Design the half-case of a switchboard current transformer; one goes at the front, one at the rear. Heights are from the base, sideways from the centre line.

Conductors pass through at height 73: 100 x 30, 80 x 50, 70 x 60, 60 x 70 or 50 x 80 mm, or 85 round. Around them sits a coil, 111.8 inside, 134.2 outside, 37.2 wide, padded 1.9 each side. At ±40 lie a terminal bar 12.5 x 30 x 1.2, underside at 142.3, a nut plate 8 x 30 x 4 below it, and 10 mm square clamp plates above. The bar's middle is 1.75 in front of the seam, the nut plate's 0.5; the bar's solder tag, 7.5 long and 5.4 wide, lies in the seam and points to the centre line. Screw tips reach 135.9; torque is 1.2 N m. Wires enter through the face.

Covers 38.4 wide turn on 2.6 pivots, 42 over their ends, at ±49.3, height 150.5. Side beads, 39.2 across, hold them shut; seal wire locks them. A label 19 x 28 lies on top, across the seam. Feet have 13 x 1.5 tongues. Busbar to coil is tested at 3 kV. V-0. 40,000 yearly.

At 40,000 a year, and with this many seats in one part, I injection mould it in PC V0, drawn along the window. Most pockets get 0.5 degree of draft. The window is true to size at the seam, its narrowest place, with 1.8 mm of play.

One moulding serves front and rear. Its right side carries pegs, a tongue and a 60 degree weld ridge; its left carries the bores, rebate and flat that they meet. The ridge also runs round the window, so the weld closes the path from busbar to coil.

Walls are mostly 1.8 mm and the face is 2. Half-depth is 22.5: 18.6 of coil, 1.9 of padding and the face. Grooves with 0.3 mm of play across the bar and 0.6 across the nut plate hold both against the driver's torque, and a 10.6 mm well keeps the clamp plates from turning.

Ramps lead the cover pivots down into their sockets. The cheeks beside the cover are thinned to 1.3 mm so that their nibs spring over the beads. Foot slots are 14 x 2 with crush ribs.

CAD program (CadQuery, mm):

```python
"""Shell: x across from the centre line, y up from the base, z from the seam to the face."""

import cadquery as cq
from math import cos, hypot, radians, tan

WIDTH, HEIGHT, HALF_DEPTH = 140, 155, 22.5
HEAD_W, KNEE_Y, NECK_Y = 104, 109.5, 127
HEAD_R, CORNER_R, EDGE_R, INNER_R, ROOM_R = 3, 1.8, 1, 0.8, 1.3
WALL, FACE_WALL, DRAFT, POCKET_DRAFT = 1.8, 2, 1, 0.5
FLOOR = HALF_DEPTH - FACE_WALL
WINDOW_Y, WINDOW_PLAY, WINDOW_R, CABLE_D = 73, 1.8, 0.4, 85
BAR_STACKS = [(100, 30), (80, 50), (70, 60), (60, 70), (50, 80)]
DIMPLE_R, DIMPLE_DEEP, DIMPLE_Z = 2.5, 0.15, 8
BAND_W, BAND_DEEP, BAND_RISE = 2.8, 0.3, 54.2  # shallow bands round the case, above and below the window
FRAME_X, FRAME_KNEE = 59.3, 22.2  # and an eight-sided one between them
MARK_D, MARK_DEEP = 8.2, 1.2  # recesses for the markings, left blank
TERMINAL_X = 40
MARKS = [(-TERMINAL_X, 136.2), (TERMINAL_X, 136.2), (0, 13.2), (55.5, 33.3)]
FOOT_X, FOOT_Y, FOOT_W, FOOT_H = 61, 2.8, 14, 2  # slots for push-in feet
FOOT_DEEP, GRIP_R, GRIP_L = 10, 0.6, 8  # two crush ribs in each grip a foot's tongue of 13 x 1.5
RAIL_W = 3  # level strips under the drafted base
MOUTH_Y, MOUTH_W, MOUTH_H, MOUTH_R, MOUTH_DEEP = 145.5, 14.4, 8.2, 2.6, 6.5  # wire entries
SEAL_X, SEAL_Y, SEAL_W = 31.4, 151, 2.7  # square holes for the seal wire
STOW_X, STOW_Y, STOW_D, STOW_SPAN, STOW_NOTCH = 7.5, 146.8, 7.4, 10.2, 2.4  # notched sockets for accessories
STOW_DEEP, STOW_WALL = 12, 1.3
SPOT_D, SPOT_DEEP = 10.8, 0.3
FLUTE_X, FLUTE_Y, FLUTE_D = 50.3, 141.2, 5.5  # webbed grooves in the head's ends
CHEEK_Z, RAMP_X, RAMP_ANGLE = 19.6, 22.9, 30  # bay of a cover
LEDGE_X, LEDGE_Y = 25.8, 149
SCOOP_X, SCOOP_WALL = 20.8, 1.3  # lets a fingernail under the cover's edge
SHROUD_X, SHROUD_Y, SHROUD_T, SHROUD_KNEE = 48.6, 152.2, 1.6, 149.6  # wall between screws and hinge
PIT_W, PIT_Y = 5.2, 135  # room for the screw tips
FIT, PLAY = 0.1, 0.2
RIDGE_IN, RIDGE_W, RIDGE_H, RIDGE_ANGLE = 0.35, 0.5, 0.4, 60  # energy director, drawn before it melts
TONGUE_IN, TONGUE_H, TONGUE_TOP = 1.1, 1.2, 124
PEGS, PEG_D, PEG_H, PEG_LEAD, BOSS_D = [(56, 14), (44.8, 128)], 3, 5, 0.6, 5.4
LABEL_W = 19
LAND_DEEP = 0.15
PIVOT_X, PIVOT_Y, PIVOT_D, PIVOT_END = 49.3, 150.5, 2.6, 21
PIVOT_SNAP, PIVOT_PRELOAD = 0.65, 0.15  # the cover's springy arms give as its pivots snap in, and stay bent as a friction brake
COVER_W = 38.4
EAR_R = 1.8
COVER_R = 0.4
OPEN = 113
HEEL = HEAD_W / 2 - PIVOT_X
NAIL_W = 13
BEAD_OUT = 0.4
CHEEK_T, NIB_X, NIB_Y, NIB_L, NIB_R, NIB_BITE, NIB_ANGLE = 1.3, 34.2, 153.9, 2, 1, 0.25, 25
SILL_Y = PIVOT_Y - HEEL * tan(radians(OPEN / 2)) - 0.03  # stops the heel of the open cover
BAR_Y = 142.3
BAR_W = 12.5
BAR_T = 1.2
NUT_W = 8
NUT_T = 4
SEAT_PLAY = 0.3  # round bar and nut plate
TAG_L = 7.5
TAG_W = 5.4
PLATE_W = 10
SIDES = (-1, 1)


def rectangle(w, h, x=0, y=0):
    """The corners of a rectangle centred on x, y."""
    return [(x - w / 2, y - h / 2), (x + w / 2, y - h / 2), (x + w / 2, y + h / 2), (x - w / 2, y + h / 2)]


def shrunk(points, amount):
    """The corners of a counter-clockwise polygon whose sides have moved inward."""
    corners = []
    for (ax, ay), (bx, by), (cx, cy) in zip(points[-1:] + points[:-1], points, points[1:] + points[:1]):
        before, after = hypot(bx - ax, by - ay), hypot(cx - bx, cy - by)
        ux, uy = (bx - ax) / before, (by - ay) / before
        vx, vy = (cx - bx) / after, (cy - by) / after
        reach = amount / (1 + ux * vx + uy * vy)
        corners.append((bx - reach * (uy + vy), by + reach * (ux + vx)))
    return corners


def frustum(points, start, end, angle=POCKET_DRAFT):
    """The sharp-cornered prism of a polygon, true to size at z = start, narrowing toward z = end."""
    near = [(x, y, start) for x, y in points]
    far = [(x, y, end) for x, y in shrunk(points, abs(end - start) * tan(radians(angle)))]
    sides = [[near[i - 1], near[i], far[i], far[i - 1]] for i in range(len(points))]
    faces = [cq.Face.makeFromWires(cq.Wire.makePolygon(loop, close=True)) for loop in [near, far, *sides]]
    return cq.Workplane(obj=cq.Solid.makeSolid(cq.Shell.makeShell(faces)))


def disc(radius, start, end, angle=POCKET_DRAFT):
    """The same of a circle."""
    tip = radius - abs(end - start) * tan(radians(angle))
    profile = [(0, start), (radius, start), (tip, end), (0, end)]
    return cq.Workplane("XZ").polyline(profile).close().revolve(360, (0, 0), (0, 1))


def tapered(sketch, start, end, angle=POCKET_DRAFT, blend=0):
    """The prism of a round-cornered sketch, true to size at z = start, narrowing toward z = end, and blended there."""
    prism = cq.Workplane("XY", origin=(0, 0, start)).placeSketch(sketch).extrude(end - start, taper=angle)
    if blend:
        prism = prism.faces(">Z" if end > start else "<Z").edges().fillet(blend)
    return prism


def outline(inset=0):
    """The case seen from the front; with an inset, a line within its wall."""
    half = [(WIDTH / 2, 0), (WIDTH / 2, KNEE_Y), (HEAD_W / 2, NECK_Y), (HEAD_W / 2, HEIGHT)]
    case = shrunk(half + [(-x, y) for x, y in reversed(half)], inset)
    return (
        cq.Sketch()
        .polygon(case + case[:1])
        .vertices("not >Y").fillet(max(CORNER_R - inset, ROOM_R))
        .reset()
        .vertices(">Y").fillet(max(HEAD_R - inset, CORNER_R))
        .reset()
    )


def window(grow, start, end, angle):
    over = WINDOW_PLAY + 2 * grow
    steps = disc((CABLE_D + over) / 2, start, end, angle)
    for w, h in BAR_STACKS:
        step = cq.Sketch().rect(w + over, h + over).vertices().fillet(WINDOW_R + grow).reset()
        steps = steps.union(tapered(step, start, end, angle))
    return steps.translate((0, WINDOW_Y, 0))


def pockets(grow=0):
    """All that is sunk into a shell from its face; grown by a wall, what stands inside it."""
    over = 2 * grow
    thin = min(grow, STOW_WALL)
    stow_end = HALF_DEPTH - STOW_DEEP - grow
    arm = STOW_SPAN / 2 + thin
    stow = (
        disc(STOW_D / 2 + thin, HALF_DEPTH, stow_end)
        .union(frustum(rectangle(STOW_SPAN + 2 * thin, STOW_NOTCH + 2 * thin), HALF_DEPTH, stow_end))
        .union(frustum(rectangle(STOW_NOTCH + 2 * thin, arm, 0, arm / 2), HALF_DEPTH, stow_end))
    )
    mouth = tapered(
        cq.Sketch().rect(MOUTH_W + over, MOUTH_H + over).vertices().fillet(MOUTH_R + grow).reset(),
        HALF_DEPTH, HALF_DEPTH - MOUTH_DEEP - grow,
    )
    flute = (
        cq.Workplane("XY", origin=(0, 0, HALF_DEPTH))
        .slot2D(3 * FLUTE_D + over, FLUTE_D + over)
        .extrude(-(HALF_DEPTH - WALL + grow), taper=POCKET_DRAFT)
    )
    if not grow:
        flute = flute.faces("<Z").edges().fillet(INNER_R)
    foot = frustum(rectangle(FOOT_W + over, FOOT_H + over), HALF_DEPTH, HALF_DEPTH - FOOT_DEEP - grow)
    mark = disc(MARK_D / 2 + grow, HALF_DEPTH, HALF_DEPTH - MARK_DEEP - grow)

    sunk = window(grow, 0, HALF_DEPTH, -POCKET_DRAFT)
    for pocket, x, y in [(stow, STOW_X, STOW_Y), (mouth, TERMINAL_X, MOUTH_Y),
                         (flute, FLUTE_X + FLUTE_D, FLUTE_Y), (foot, FOOT_X, FOOT_Y)]:
        for s in SIDES:
            sunk = sunk.union(pocket.translate((s * x, y, 0)))
    for x, y in MARKS:
        sunk = sunk.union(mark.translate((x, y, 0)))
    return sunk


def shell_outside():
    """A shell before it is hollowed."""
    frame = cq.Workplane("XY", origin=(0, WINDOW_Y, 0))
    for inset in (0, BAND_W):
        x, knee = FRAME_X - inset, FRAME_KNEE - inset * tan(radians(22.5))
        frame = frame.polyline([(x, -knee), (x, knee), (0, knee + x), (-x, knee), (-x, -knee), (0, -knee - x)]).close()
    bands = frame.extrude(HALF_DEPTH).intersect(
        cq.Workplane("XY", origin=(0, WINDOW_Y, 0)).rect(WIDTH, 2 * BAND_RISE).extrude(HALF_DEPTH)
    )
    for s in SIDES:
        bands = bands.union(
            cq.Workplane("XY", origin=(0, WINDOW_Y + s * BAND_RISE, 0)).rect(2 * WIDTH, BAND_W).extrude(HALF_DEPTH)
        )
    bands = bands.cut(tapered(outline(BAND_DEEP), 0, HALF_DEPTH - BAND_DEEP, DRAFT, EDGE_R - BAND_DEEP))

    body = tapered(outline(), 0, HALF_DEPTH, DRAFT, EDGE_R).cut(pockets())
    reach_x, reach_y = BAR_STACKS[0][0] / 2 + 2, CABLE_D / 2 + 2
    rim = cq.selectors.BoxSelector(
        (-reach_x, WINDOW_Y - reach_y, HALF_DEPTH - 0.1), (reach_x, WINDOW_Y + reach_y, HALF_DEPTH + 0.1)
    )
    body = body.faces(">Z").edges(rim).fillet(WINDOW_R)
    body = body.cut(bands)

    rail = cq.Workplane("XY").box(RAIL_W, EDGE_R, FLOOR, centered=(True, False, False))
    grip = cq.Workplane(obj=cq.Solid.makeCone(GRIP_R, PLAY, GRIP_L))
    for s in SIDES:
        body = body.union(rail.translate((s * FOOT_X, 0, 0)))
        for side in SIDES:
            body = body.union(
                grip.translate((s * FOOT_X + side * FOOT_W / 4, FOOT_Y + FOOT_H / 2, HALF_DEPTH - FOOT_DEEP))
            )
    body = body.cut(
        cq.Workplane("XY", origin=(0, 0, HALF_DEPTH - SPOT_DEEP))
        .pushPoints([(s * STOW_X, STOW_Y) for s in SIDES])
        .circle(SPOT_D / 2)
        .extrude(SPOT_DEEP)
    )
    for s in SIDES:
        body = body.cut(frustum(rectangle(SEAL_W, SEAL_W, s * SEAL_X, SEAL_Y), HALF_DEPTH, CHEEK_Z))
    body = body.cut(  # land for the label
        cq.Workplane("XY")
        .box(LABEL_W + 1, 2 * LAND_DEEP, 2 * HALF_DEPTH)
        .rotate((0, 0, 0), (1, 0, 0), POCKET_DRAFT)
        .translate((0, HEIGHT, 0))
    )
    side = (BAR_STACKS[0][0] + WINDOW_PLAY) / 2 + DIMPLE_Z * tan(radians(POCKET_DRAFT))
    dimple = (  # dished, so that they strip
        cq.Workplane("XY")
        .sphere(DIMPLE_R)
        .rotate((0, 0, 0), (0, 0, 1), 180)
        .translate((side + DIMPLE_DEEP - DIMPLE_R, WINDOW_Y, DIMPLE_Z))
    )
    return body.cut(dimple).cut(dimple.mirror("YZ"))


slope, well, pit = tan(radians(RAMP_ANGLE)), PLATE_W / 2 + SEAT_PLAY, PIT_W / 2
shroud, ramp_foot = TERMINAL_X + well + SHROUD_T, HEIGHT - (LEDGE_X - RAMP_X) * slope
# ramp, ledge, terminal well, shroud and sill
well_side = [(RAMP_X - 1, HEIGHT + slope), (LEDGE_X, ramp_foot), (LEDGE_X, LEDGE_Y),
             (TERMINAL_X - well, LEDGE_Y), (TERMINAL_X - well, BAR_Y), (TERMINAL_X - pit, BAR_Y), (TERMINAL_X - pit, PIT_Y),
             (TERMINAL_X + pit, PIT_Y), (TERMINAL_X + pit, BAR_Y), (TERMINAL_X + well, BAR_Y)]
hinge_side = [(SHROUD_X, SHROUD_KNEE + shroud - SHROUD_X), (SHROUD_X, SILL_Y),
              (WIDTH / 2, SILL_Y), (WIDTH / 2, HEIGHT + slope)]
bay = well_side + [(TERMINAL_X + well, SHROUD_Y), (shroud, SHROUD_Y), (shroud, SHROUD_KNEE)] + hinge_side
# grooves for bar and nut plate
bar_x, nut_x = (BAR_W + SEAT_PLAY) / 2, NUT_W / 2 + SEAT_PLAY
bar_top, nut_low = BAR_Y + BAR_T + SEAT_PLAY, BAR_Y - NUT_T - SEAT_PLAY
seat = [(TERMINAL_X - nut_x, nut_low), (TERMINAL_X + nut_x, nut_low), (TERMINAL_X + nut_x, BAR_Y),
        (TERMINAL_X + bar_x, BAR_Y), (TERMINAL_X + bar_x, bar_top), (TERMINAL_X - bar_x, bar_top),
        (TERMINAL_X - bar_x, BAR_Y), (TERMINAL_X - nut_x, BAR_Y)]
lead_in = shrunk(seat, -SEAT_PLAY)
scoop = [(SCOOP_X - 1, HEIGHT + slope), (LEDGE_X + 1, HEIGHT - (LEDGE_X + 1 - SCOOP_X) * slope), (LEDGE_X + 1, HEIGHT + slope)]
thinning = rectangle(TERMINAL_X + well - LEDGE_X - 2 * PLAY, HEIGHT - LEDGE_Y,
                     (LEDGE_X + TERMINAL_X + well) / 2, (LEDGE_Y + HEIGHT) / 2 + PLAY)

# nib over the cover's bead
apex = COVER_W / 2 + BEAD_OUT - NIB_BITE + NIB_R - NIB_R / cos(radians(NIB_ANGLE))
low, root = 2 * NIB_Y - HEIGHT, apex + (HEIGHT - NIB_Y) * tan(radians(NIB_ANGLE))
nib = (
    cq.Workplane("YZ", origin=(NIB_X, 0, 0))
    .polyline([(low, root), (NIB_Y, apex), (HEIGHT, root), (HEIGHT, HALF_DEPTH), (low, HALF_DEPTH)])
    .close()
    .extrude(NIB_L / 2, both=True)
    .edges("<Z")
    .fillet(NIB_R)
)
hollow = (
    frustum(bay, 0, CHEEK_Z)
    .union(frustum(seat, HALF_DEPTH - MOUTH_DEEP, 0, -POCKET_DRAFT))
    .union(frustum(lead_in, 0, 2 * SEAT_PLAY, RAMP_ANGLE))
    .union(frustum(scoop, 0, NAIL_W / 2))
    .union(frustum(thinning, CHEEK_Z, HALF_DEPTH - CHEEK_T).faces(">Z").edges().fillet(COVER_R))
    .cut(nib)
)
hollow = hollow.union(  # notch for the bar's tag
    cq.Workplane("XY")
    .box(TAG_L, BAR_T + SEAT_PLAY, TAG_W + 2 * SEAT_PLAY)
    .translate((TERMINAL_X - BAR_W / 2, BAR_Y + (BAR_T + SEAT_PLAY) / 2, 0))
)
hollow = hollow.union(  # socket for the cover's pivot
    cq.Workplane("XY", origin=(PIVOT_X, PIVOT_Y, CHEEK_Z))
    .circle((PIVOT_D + PLAY) / 2)
    .extrude(PIVOT_END - PIVOT_PRELOAD - CHEEK_Z)
)
hollow = hollow.union(  # and the ramp that leads down to it
    cq.Workplane("YZ", origin=(PIVOT_X, 0, 0))
    .polyline([(PIVOT_Y, CHEEK_Z), (HEIGHT, CHEEK_Z), (HEIGHT, PIVOT_END + PLAY), (PIVOT_Y + EAR_R, PIVOT_END - PIVOT_SNAP),
               (PIVOT_Y, PIVOT_END - PIVOT_SNAP)])
    .close()
    .extrude((PIVOT_D + PLAY) / 2, both=True)
)


def round_bay(grow, start, end, angle):
    """The bay as it cuts the seam, grown all round."""
    if 2 * grow < SHROUD_T:
        shapes = [bay]
    else:  # the shroud is swallowed
        edge = TERMINAL_X + well
        shapes = [well_side + [(edge, HEIGHT + slope)],
                  [(edge, HEIGHT + slope), (edge, SHROUD_KNEE + shroud - edge)] + hinge_side]
    grown = frustum(shrunk(seat, -grow), start, end, angle)
    for shape in shapes:
        grown = grown.union(frustum(shrunk(shape, -grow), start, end, angle))
    return grown.union(frustum(shrunk(scoop, -min(grow, SCOOP_WALL)), start, end, angle))


def seam(inset, angle):
    """The seam's face within a line along all its borders, as a thin plate below it."""
    return (
        tapered(outline(inset), 0, -RIDGE_H, angle)
        .cut(window(inset, 0, -RIDGE_H, -angle))
        .cut(round_bay(inset, 0, -RIDGE_H, -angle))
    )


bay_wall = round_bay(WALL, 0, FLOOR, -POCKET_DRAFT).union(  # ties the seat to the flute's wall
    frustum(rectangle(2 * WALL, 2 * NUT_T, TERMINAL_X + BAR_W / 2, BAR_Y), 0, FLOOR, -POCKET_DRAFT)
)
room = (
    tapered(outline(WALL), 0, FLOOR, DRAFT, INNER_R)
    .cut(pockets(WALL))
    .cut(bay_wall)
    .cut(bay_wall.mirror("YZ"))
)
ridge = (  # along the whole seam: outer wall, bays and window
    seam(RIDGE_IN, RIDGE_ANGLE / 2)
    .cut(seam(RIDGE_IN + RIDGE_W, -RIDGE_ANGLE / 2))
    .intersect(frustum(rectangle(WIDTH, HEIGHT, WIDTH / 2, HEIGHT / 2), 0, -RIDGE_H, RIDGE_ANGLE / 2))
)
peg = disc(PEG_D / 2, -PEG_H, FLOOR, -POCKET_DRAFT).faces("<Z").edges().chamfer(PEG_LEAD)
boss = disc(BOSS_D / 2, 0, FLOOR, -POCKET_DRAFT)
bore = disc(PEG_D / 2 + FIT, 0, CHEEK_Z)

# ridge, pegs and tongue on the right meet the other shell's flat, bosses and rebate on its left
shell = shell_outside().cut(room).union(ridge).cut(hollow).cut(hollow.mirror("YZ"))
for x, y in PEGS:
    shell = shell.union(peg.translate((x, y, 0)))
for x, y in PEGS:
    shell = shell.union(boss.translate((-x, y, 0))).cut(bore.translate((-x, y, 0)))
for s, play in [(1, 0), (-1, FIT)]:
    end = -s * (TONGUE_H + 2 * play)
    inner = tapered(outline(WALL + play), 0, end, 0).cut(window(WALL + play, 0, end, 0))
    tongue = (
        tapered(outline(TONGUE_IN - play), 0, end, 0)
        .cut(window(TONGUE_IN - play, 0, end, 0))
        .cut(inner)
        .intersect(
            cq.Workplane("XY")
            .box(WIDTH, 2 * (TONGUE_TOP + play), HALF_DEPTH)
            .translate((s * (WIDTH / 2 + FIT - play), 0, 0))
        )
        .cut(  # none behind the band
            cq.Workplane("XY")
            .box(WIDTH, 2 * (BAND_W - play), HALF_DEPTH)
            .translate((s * WIDTH / 2, WINDOW_Y - BAND_RISE, 0))
        )
    )
    shell = shell.union(tongue) if s > 0 else shell.cut(tongue)

result = shell
```
